In a knee damper, a piston pulls a valve open through a washer, but only after a set slack. This part holds the washer at its height. Datum: the valve's top face.

- With the knee straight, the piston's upper end stands 64.5 mm above the datum. The washer (3.2 x 7 x 0.5 mm) must stand 0.9 mm above that.
- An M3 x 70 screw clamps washer and part to the valve with about 0.5 kN. The valve's thread is 6 mm deep.
- The piston has a 5 mm hole and slides 41 mm along the part.
- Piston and valve signal with about 0.65 mm of travel each; only their sum may open the valve.
- It runs in oil. 400 a year.

The length is the function: 64.5 + 0.9 = 65.4 mm. Either signal alone leaves about 0.25 mm of slack, and both together open the valve by 0.4 mm. An error in length comes straight off one of these, so both ends are faced on the lathe. The screw clamps solidly, and its force shortens the tube by only 0.02 mm.

The screw then reaches 70 - 65.4 - 0.5 = 4.1 mm into the valve.

Drawn 304 stainless tube of 4.5 mm, with a 0.6 mm wall, fits between screw and piston: 0.15 mm of air inside and 0.25 mm outside, all round. Its section is 7.4 mm², so the clamping force causes 68 MPa. It needs no help from the screw against buckling: its Euler load is over 6 kN.

A turned spacer would need a 3.3 mm hole drilled through 65 mm. The tube comes with it.

CAD program (OpenSCAD, mm):

```openscad
// Lifting tube. A screw clamps it between the valve and a washer, so its length alone sets the slack over the piston.

$fn = 96;
eps = 0.01;

ROD_START = 99.5;
PISTON_STUD_L = 14;
VALVE_TOP = 49;
LIFT_TUBE = [4.5, 0.6];
LIFT_SLACK = 0.9;  // the piston's signal takes 0.66 of it and the valve's 0.65, so only both together open the valve
LIFT_L = ROD_START + PISTON_STUD_L + LIFT_SLACK - VALVE_TOP;

module ring(outside, inside, start, end) {
    translate([0, 0, start])
        difference() {
            cylinder(d = outside, h = end - start);
            translate([0, 0, -eps])
                cylinder(d = inside, h = end - start + 2 * eps);
        }
}

d = LIFT_TUBE[0];
wall = LIFT_TUBE[1];

ring(d, d - 2 * wall, 0, LIFT_L);
```
